- A flat spacer under the clamp ring that holds a large bearing in its body; it sets how hard the clamp nips the bearing.
- The body's top face is a ring, 176 to 190 across. The bearing's outer ring, 176 across, stands 0.91 proud of it; with the bearing's width tolerance this can be roughly 0.7 to 1.0.
- The clamp ring is 190 across with a bore of 171, and lies over both.
- Twelve M2.5 screws pass through on a circle of 182.5, the first at 15°.
- The clamp is only 3 thick and must not bend under its screws.
- Service: air, with bakes at 150 °C.
- 40 a year, one for each bearing.

A gap that changes with each bearing is easier to fill with sheet than to machine into the body. Loose washers would fill it too, but they would leave the thin clamp unsupported between the screws. A full ring keeps it flat.

The nominal thickness is 0.91, a stock gauge, and pairs of thinner sheets cover other bearing widths. The ring is 176.8 inside and 189.2 outside, 0.4 clear at each edge, so it neither touches the bearing nor shows beyond the body. Twelve 2.9 holes pass the screws.

It is cut by laser from 304, which stands the bake. The burr has to come off, because it would add to the thickness, and electropolishing removes it without bending the ring.

The part in build123d (millimetres):

```python
"""Outer shim. Sets how hard the outer clamp nips the bearing, and keeps that ring flat under its screws"""

from math import cos, radians, sin
from build123d import *

CLEAR = {2: 2.4, 2.5: 2.9, 3: 3.4, 4: 4.5, 5: 5.5}
MAIN_D = 176
MAIN_W = 8
MAIN_Z = 30.5
OUTER_CLAMP_CIRCLE = 182.5
OUTER_CLAMP_SCREWS = 12
SHIM_T, SHIM_PLAY = 0.91, 0.4  # stock sheet; pairs of thinner gauges give 0.68 to 0.99 in steps of 0.08, as the bearing's width asks
CLAMP_Z = MAIN_Z + MAIN_W
SHIM_Z = CLAMP_Z - SHIM_T
BODY_D = 190
BODY_TOP_Z = SHIM_Z
ON_BASE = (Align.CENTER, Align.CENTER, Align.MIN)


def polar(r, angle):
    return r * cos(radians(angle)), r * sin(radians(angle))


def circle_z(d, count, z, start=0):
    """Places on a bolt circle about z."""
    return [Pos(*polar(d / 2, start + 360 * k / count), z) for k in range(count)]


BODY_CLAMP_HOLES = circle_z(OUTER_CLAMP_CIRCLE, OUTER_CLAMP_SCREWS, BODY_TOP_Z, 180 / OUTER_CLAMP_SCREWS)

with BuildPart() as shim:
    Cylinder(BODY_D / 2 - SHIM_PLAY, SHIM_T, align=ON_BASE)
    Hole(MAIN_D / 2 + SHIM_PLAY)
    with Locations(*BODY_CLAMP_HOLES):
        Hole(CLEAR[2.5] / 2)

result = shim.part
```
